Air drawn through a condenser must not slip past its fins. Design the part that holds fins, tubes and fan together on the cabinet floor.

Datum: floor, middle of the fan side; x across, y toward the air intake, z up, mm.
- Fin block: x ±64.6, y 32.5 to 70.5, z 6.5 to 206.5.
- Eight 8 mm copper tubes run through along x, at y 51.5, z 19 to 194 in steps of 25. They are expanded into whatever supports them.
- Fan: 120 square, bore 115, on the far side of y 0, centre z 106, four M4 screws on a 105 square, driven from the fan's side.
- Filter: 129.6 wide, from y 70.5 forward.
- Floor: M4 studs at x ±77, y 15 and 32.
- Room: x ±90, y up to 81, z up to 218. Less at the floor: its front rim stands at y 78.4, up to z 13.5, and M4 nuts 8 mm across, with their screws' ends, stand up to 3.5 mm high at x ±45, y 69.5, at x ±82, y 61 and at x ±90, y 15.

Fan, fins and tubes weigh about 1 kg. Dry, warm air; 1,500 a year.

One folded sheet can be end plates, fan plate and duct together, which leaves only narrow gaps, the largest 6.5 mm under the fins. Left open, that one lets air slip past, through an opening of 3% of the block's face, and the fan plate stands 2.4 mm clear of the floor, so that blown air can return beneath it. I therefore have two soft foam strips, 130 mm long, glued to the floor before the part is set down: one 8 mm thick under the fins, at y 36 to 56, and one 4 mm thick under the fan plate, at y -5 to 10. The fins press the first to 6.5 mm and the plate's edge presses the second to 2.4 mm. Both reach in between the feet, which close the sides from y 6 to 41. I use 1.2 mm galvanised DX51D, punched and folded; it needs no paint here.

The fan plate stands at y 0 and its sides run forward to y 78, past the fins, so they also enclose the first 7.5 mm of the filter. A roof at z 209 closes the top. Between fan plate and fins 31 mm is left, so that the round fan can draw from the whole 129 × 200 mm block.

Each side has eight 8.2 mm holes. The expanded tubes grip there and carry the fins. An 8 mm tube won't slide into an 8 mm hole; the extra 0.2 mm lets it in, and the expanding then takes it up. I ask the fins' designer for the same 8.2 mm, as the tubes must slide through the fins too. The fan opening is 114 mm, and four 5.4 mm holes take self-clinching M4 nuts, since nobody can hold a loose nut behind the fins.

Two feet, 35 mm long, turn outward by 18 mm. Their 5 mm holes allow for error across the folds.

The model, in build123d:

```python
"""Shroud. The condenser's end plates and the fan's plenum in one."""

import math
from itertools import pairwise
from build123d import *

CASE_T = 1.2
LIP = 18
CLINCH_M4 = 5.4
LOOSE_M4 = 5
COIL_D = 8
SHROUD_X = 66.5
SHROUD_L = 78
SHROUD_H = 209
SHROUD_FEET = [(x, y) for x in (-77, 77) for y in (15, 32)]
FIN_Y = 51.5
ROWS = 8
ROW_PITCH = 25
ROW_Z = [19 + k * ROW_PITCH for k in range(ROWS)]
FAN_BORE = 115
FAN_PITCH = 105
FAN_Z = 106
DOWN = (Align.CENTER, Align.CENTER, Align.MAX)
CUT = Mode.SUBTRACT
SIDES = (-1, 1)


def moved(spots, x=0, y=0):
    return [(u + x, v + y) for u, v in spots]


def corners(span, about=(0, 0)):
    return moved([(i * span[0] / 2, j * span[1] / 2) for i in SIDES for j in SIDES], *about)


def folded(t, *outside):
    """Section of bent sheet whose outside runs anticlockwise through these corners; the inner radius is t."""
    start, *ahead = map(Vector, outside)
    with BuildSketch() as section:
        with BuildLine():
            for corner, end in pairwise(ahead):
                back, on = (start - corner).normalized(), (end - corner).normalized()
                reach = 2 * t / math.tan(math.radians(back.get_angle(on) / 2))
                Line(start, corner + back * reach)
                start = corner + on * reach
                RadiusArc(corner + back * reach, start, -2 * t)
            Line(start, end)
            offset(amount=t, side=Side.LEFT)
        make_face()
    return section.sketch


def holes(plane, spots, d, depth):
    """Holes in the piece being built, from the plane inward."""
    with Locations(plane), Locations(*spots):
        Cylinder(d / 2, depth, align=DOWN, mode=CUT)


t = CASE_T
with BuildPart() as shroud:
    with BuildSketch(Plane.XY.offset(2 * t)):  # foam strips on the floor close the gaps under fan plate and fins
        add(folded(t, (-SHROUD_X, SHROUD_L), (-SHROUD_X, 0), (SHROUD_X, 0), (SHROUD_X, SHROUD_L)))
    extrude(amount=SHROUD_H - 4 * t)
    with BuildSketch(Plane.YZ):  # roof
        add(folded(t, (SHROUD_L, SHROUD_H), (0, SHROUD_H), (0, FAN_Z)))
    extrude(amount=SHROUD_X - 2 * t, both=True)
    with BuildSketch(Plane.XZ.offset(-SHROUD_FEET[0][1] + 9)):  # feet
        add(folded(t, (SHROUD_X - t, LIP), (SHROUD_X - t, 0), (SHROUD_X + LIP, 0)))
        mirror(about=Plane.YZ)
    extrude(amount=SHROUD_FEET[1][1] - SHROUD_FEET[0][1] + 18, dir=(0, 1, 0))
    holes(Plane.XY.offset(t), SHROUD_FEET, LOOSE_M4, t)
    holes(Plane.XZ, [(0, FAN_Z)], FAN_BORE - 1, t)
    holes(Plane.XZ, corners((FAN_PITCH, FAN_PITCH), (0, FAN_Z)), CLINCH_M4, t)
    holes(Plane.YZ.offset(SHROUD_X), [(FIN_Y, z) for z in ROW_Z], COIL_D + 0.2, 2 * SHROUD_X)  # the tubes slide in, then are expanded

result = shroud.part
```
